The head of a chain wrench joins handle, jaw and chain, and backs the chain where a pawl locks it. From the jaw pin's axis, with x away from the handle and y away from the canister, it carries a 6 mm coiled jaw pin at (0, 0), a 5 mm coiled pawl pin at (-2, 11.5), and a 6 mm swivel pin parallel to y at x = -45. The handle's fork has a 10.2 mm slot, its floor 10 mm behind that pin. Four disc springs on the pin, 12.5 mm across, 3.4 mm high free and 2.8 mm flat, need 0.3 mm of squeeze. The 06B-2 chain measures up to 23.8 by 8.2 mm. Locked, its centre lies at (-23.5, 16.3), running at 114° to x, and presses outward with 6.8 kN; the pawl pin takes 8.4 kN. The pawl, 14 mm wide at its nose, must stop after lifting 23° and let the chain go. Its hub, 4.2 mm in radius, has an ear on each side, 23.9 mm across the two, drawn out to a 1.2 mm radius 6 mm from the pawl pin, at 238° to x when locked and 215° when lifted. Oily use; 20,000 a year.

The chain needs a smooth way through, with a strong wall behind it and stops hidden inside, so I cast the head in 42CrMo4 by the lost-wax method, then harden and chrome it. The passage is 24.5 mm wide, 0.35 mm clear of the longest chain pin on each side. Its wall runs on as a lip leaning 24° and 21.4 mm wide. At its root it is 8.8 mm thick, and 6.8 kN on a lever of 10.6 mm gives about 260 MPa there, before the notch effect of the corner behind.

Studs on both cheeks stop the pawl. Each carries a 3 mm finger beside the nose, ending 9.3 mm from the lip, to strip the chain's plates off the lifted pawl. The tang is 10 mm thick with a 9.5 mm round end that clears the slot's floor. Its recess is 2.9 mm deep, 0.1 mm more than the flat springs, so a hard pull lands on the tang. Pin holes and recess are machined after casting.

The model, in FreeCAD:

```python
"""Head."""

import FreeCAD as App
import Part
from FreeCAD import Vector
from math import acos, atan2, cos, degrees, radians, sin


def polar(length, angle):
    return Vector(length * cos(radians(angle)), length * sin(radians(angle)), 0)


HEAD_H, HEAD_CORNER, HEAD_EDGE = 45, 2, 1.2
FRONT, BACK, HEEL_X, CHEEK_X, NOSE_X = -7, 3, -31.5, -18, 8.5
APEX, APEX_R, PAWL_AT = Vector(-0.5, 18.5, 0), 4.5, Vector(-2, 11.5, 0)
SWIVEL_AT, SWIVEL_D, TANG_R = Vector(-45, (FRONT + BACK) / 2, 0), 6, 9.5
GAP, GAP_CORNER, WALL_X = 24.5, 1.5, -21.5  # passage for ISO 606 06B-2, which is 23.8 over its pins at most
FLARE, FLARE_R = 2, 3  # eases the chain round the wall's front edge on large filters
KNEE, KNEE_R, LIP_WAY, LIP_TOP, LIP_W, LIP_R = Vector(-23, 5, 0), 12, 114, 16.5, 21.4, 4  # the wall runs on as a lip that backs the chain
JAW_PIN_D, PAWL_PIN_D = 6, 5  # ISO 8748 spring pins and their holes
PLAY = 0.2
PAWL_R = 4.2
EAR_L, EAR_R, EAR_WAY, STUD_R, STUD_L = 6, 1.2, 238, 1.5, 6
GUIDE_UP, GUIDE_GAP, GUIDE_R, GUIDE_T = 6.5, 9.3, 1, 3  # a finger on each stud strips the chain's plates off the lifted pawl
GUIDE_AT = KNEE + polar(GUIDE_UP, LIP_WAY) + polar(GUIDE_GAP + GUIDE_R, LIP_WAY - 90)
PAWL_LIFT = 23  # its ears meet studs on the cheeks once the rollers can pass, so it gives back 1.5 to 3.6 mm of chain
TANG_GAP = 0.2
DISC_T = 0.7
DISC_H = 1
SQUEEZE = 0.3
RECESS_D = 12.7
STACK_H = 2 * (DISC_H + DISC_T)
RECESS_Y = FRONT - TANG_GAP + STACK_H - SQUEEZE  # it holds all four by their rims, and is deeper than they are when flat

X, Y, Z = Vector(1, 0, 0), Vector(0, 1, 0), Vector(0, 0, 1)


def heading(vector):
    return degrees(atan2(vector.y, vector.x))


def parallel(shape, axis):
    """The edges that run along an axis."""
    return [e for e in shape.Edges if abs(e.tangentAt(e.FirstParameter).dot(axis)) > 0.99999]


def nearest(shape, point):
    """The edge whose centre is nearest to a point."""
    return min(shape.Edges, key=lambda e: e.CenterOfMass.distanceToPoint(point))


def sharp(shape):
    """The edges at which two faces meet at an angle."""

    def is_sharp(edge):
        middle = edge.discretize(3)[1]
        faces = shape.ancestorsOfType(edge, Part.Face)
        n = [f.normalAt(*f.Surface.parameter(middle)) for f in faces]
        return len(n) == 2 and degrees(n[0].getAngle(n[1])) > 5

    return [e for e in shape.Edges if is_sharp(e)]


def horn(radius, length, tip, tip_radius, thickness):
    """A round hub, drawn out along its tangents to a smaller round."""
    way = heading(tip)
    spread = degrees(acos((radius - tip_radius) / tip.Length))
    left, right = way + spread, way - spread
    root_right, root_left = polar(radius, right), polar(radius, left)
    tip_right, tip_left = tip + polar(tip_radius, right), tip + polar(tip_radius, left)
    outline = Part.Wire([
        Part.LineSegment(root_right, tip_right).toShape(),
        Part.Arc(tip_right, tip + polar(tip_radius, way), tip_left).toShape(),
        Part.LineSegment(tip_left, root_left).toShape(),
        Part.LineSegment(root_left, root_right).toShape(),
    ])
    arm = Part.Face(outline).extrude(Vector(0, 0, thickness))
    return Part.makeCylinder(radius, length).fuse(arm).removeSplitter()


def passage():
    """The chain's way between the cheeks: in over a flare, and along the wall and the lip."""
    top, throat = KNEE + polar(LIP_TOP, LIP_WAY), Vector(WALL_X, FRONT + FLARE, 0)
    mouth = throat - Vector(2 * FLARE, 2 * FLARE, 0)
    outline = Part.makePolygon(
        [mouth, Vector(HEAD_H, mouth.y, 0), Vector(HEAD_H, top.y, 0), top, KNEE, throat, mouth]
    )
    room = Part.Face(outline).extrude(Vector(0, 0, GAP)).translated(Vector(0, 0, -GAP / 2))
    for corner, radius in ((KNEE, KNEE_R), (throat, FLARE_R)):
        room = room.makeFillet(radius, [nearest(room, corner)])
    rims = [e for e in room.Edges if abs(e.CenterOfMass.z) > GAP / 4 and e.CenterOfMass.x < WALL_X]
    return room.makeFillet(GAP_CORNER, rims)


def head_lip():
    root = BACK - HEAD_CORNER
    lip = Part.makeBox(WALL_X - HEEL_X, LIP_TOP - root, LIP_W, Vector(HEEL_X, root, -LIP_W / 2))
    lip = lip.makeFillet(LIP_R, [e for e in parallel(lip, X) if e.CenterOfMass.y > BACK])
    lip = lip.cut(passage())
    return lip.makeFillet(HEAD_EDGE, [e for e in sharp(lip) if e.CenterOfMass.y > BACK])


def stud_place():
    """Against the flank of the lifted pawl's ear."""
    way = EAR_WAY - PAWL_LIFT
    return PAWL_AT + polar(EAR_L, way) + polar(EAR_R + STUD_R, way - degrees(acos((PAWL_R - EAR_R) / EAR_L)))


def head_casting():
    points = [
        Vector(x, FRONT, z)
        for x, z in (
            (SWIVEL_AT.x, TANG_R),
            (HEEL_X, TANG_R),
            (HEEL_X, HEAD_H / 2),
            (HEEL_X + HEAD_H, HEAD_H / 2),
            (HEEL_X + HEAD_H, -HEAD_H / 2),
            (HEEL_X, -HEAD_H / 2),
            (HEEL_X, -TANG_R),
            (SWIVEL_AT.x, -TANG_R),
        )
    ]
    tang_end = Part.Arc(points[-1], Vector(SWIVEL_AT.x - TANG_R, FRONT, 0), points[0]).toShape()
    side = Part.Face(Part.Wire([Part.makePolygon(points), tang_end])).extrude(Vector(0, HEAD_H, 0))
    side = side.makeFillet(
        HEAD_CORNER, [e for e in parallel(side, Y) if abs(e.CenterOfMass.x - HEEL_X) < 1e-4]
    )

    left = SWIVEL_AT.x - 2 * TANG_R
    outline = Part.makePolygon([
        Vector(left, FRONT, 0),
        Vector(NOSE_X, FRONT, 0),
        Vector(NOSE_X, BACK, 0),
        APEX,
        Vector(CHEEK_X, BACK, 0),
        Vector(left, BACK, 0),
        Vector(left, FRONT, 0),
    ])
    plan = Part.Face(outline).extrude(Vector(0, 0, 2 * HEAD_H)).translated(Vector(0, 0, -HEAD_H))
    plan = plan.makeFillet(APEX_R, [nearest(plan, APEX)])
    plan = plan.makeFillet(
        HEAD_CORNER, [e for e in parallel(plan, Z) if round(e.CenterOfMass.x, 4) in (CHEEK_X, NOSE_X)]
    )

    casting = side.common(plan).cut(passage())
    casting = casting.makeFillet(HEAD_EDGE, sharp(casting))
    casting = casting.fuse(head_lip()).removeSplitter()
    casting = casting.makeFillet(HEAD_EDGE, [nearest(casting, Vector(HEEL_X, BACK, 0))])

    stud = horn(STUD_R, STUD_L, GUIDE_AT - stud_place(), GUIDE_R, GUIDE_T)
    up = Vector(0, 0, GAP / 2 - HEAD_EDGE - STUD_L / 2)
    upper = stud.translated(stud_place() + up)
    lower = stud.mirror(Vector(0, 0, 0), Z).translated(stud_place() - up)
    return casting.fuse(upper).fuse(lower)


swivel_front = Vector(SWIVEL_AT.x, FRONT, 0)
head = head_casting()
for hole in (
    Part.makeCylinder(JAW_PIN_D / 2, HEAD_H, Vector(0, 0, -HEAD_H / 2)),
    Part.makeCylinder(PAWL_PIN_D / 2, HEAD_H, PAWL_AT - Vector(0, 0, HEAD_H / 2)),
    Part.makeCylinder((SWIVEL_D + PLAY) / 2, HEAD_H, swivel_front, Y),
    Part.makeCylinder(RECESS_D / 2, RECESS_Y - FRONT, swivel_front, Y),
):
    head = head.cut(hole)

result = head
Part.show(result)
```
